Three power devices on the mains side of a server power supply need cooling: a bridge rectifier (6.5 W), a transistor (5 W) and a diode (1.5 W). Datum: the face they are screwed to x 0, front end y 0, circuit board's top z 0 (mm).

- M3 screws at z 17.05, y 12.5, 30.2 and 42.2. The devices are 22, 10.2 and 10.2 wide, stand on the −x side and reach up to z 21; above them there is room to x −6.
- Two 1.6 solder pins hold the part to the board, at x 2, y 3 and 45.
- Room: x up to 13.4, where the lid's skirt comes down to z 25 and needs 1.4 of clearance; z up to 32; y 0 to 50.
- Air flows along y at about 55 °C, roughly 2 l/s through the whole duct.
- The part should stay under 125 °C.
- 200,000 a year.

The air runs along the part, so the fins do too, and one extruded section in aluminium 6063 gives them. Lengths of 48 are sawn off, drilled and tapped.

The base is 4 thick, enough for the M3 threads and for 1.5 holes into which the solder pins are pressed. Six fins, 1.2 thick, stand at a pitch of 4.7. The screw line at z 17.05 falls midway between two fins, so the screws' ends have room.

The four lower fins reach back to x 12.5. The upper two stop at 10.5, clear of the lid's skirt, and reach 5 out over the devices, where there is space.

The fins and the base between them have about 6,500 mm². With 30 to 50 W/m²K, 13 W gives 13 / (0.0065 × 30) = 67 K down to 40 K above the air. That is 95 to 122 °C. The upper end leaves little reserve, so this is tested first.

The part in OpenSCAD (millimetres):

```openscad
// Boost sink.

$fn = 96;

M3 = 3;
SINK_BASE = 4;
SINK_W = 12.5;
FIN_T = 1.2;
FIN_PITCH = 4.7;
// from and to; the last two overhang the devices, and stay clear of the cover's skirt
FINS = [
    [0, SINK_W], [0, SINK_W], [0, SINK_W], [0, SINK_W],
    [-5, SINK_W - 2], [-5, SINK_W - 2]
];
SINK_PIN_HOLE = 1.5;
SINK_PIN_DEEP = 5;
SINK_PIN_END = 3;
DEVICE_Z = 17.05;
SEATS = [63.5, 93.2, 81.2];  // y of BR1, D1, Q1

y0 = 51;
length = 48;
fillet_r = 0.4;
eps = 0.01;

module profile() {
    square([SINK_BASE, len(FINS) * FIN_PITCH + FIN_T]);
    for (k = [1 : len(FINS)]) {
        fin = FINS[k - 1];
        translate([fin[0], k * FIN_PITCH])
            square([fin[1] - fin[0], FIN_T]);
    }
}

// Rounds the outer corners, then the inner ones.
module rounded(r) {
    offset(r = -r) offset(delta = r)
        offset(r = r) offset(delta = -r)
            children();
}

module body() {
    translate([0, length, 0])
        rotate([90, 0, 0])
            linear_extrude(height = length)
                rounded(fillet_r) profile();
}

module device_holes() {
    for (y = SEATS)
        translate([-eps, y - y0, DEVICE_Z])
            rotate([0, 90, 0])
                cylinder(d = M3, h = SINK_BASE + 1 + eps);
}

module pin_holes() {
    for (y = [SINK_PIN_END, length - SINK_PIN_END])
        translate([SINK_BASE / 2, y, -eps])
            cylinder(d = SINK_PIN_HOLE, h = SINK_PIN_DEEP + 0.5 + eps);
}

difference() {
    body();
    device_holes();
    pin_holes();
}
```
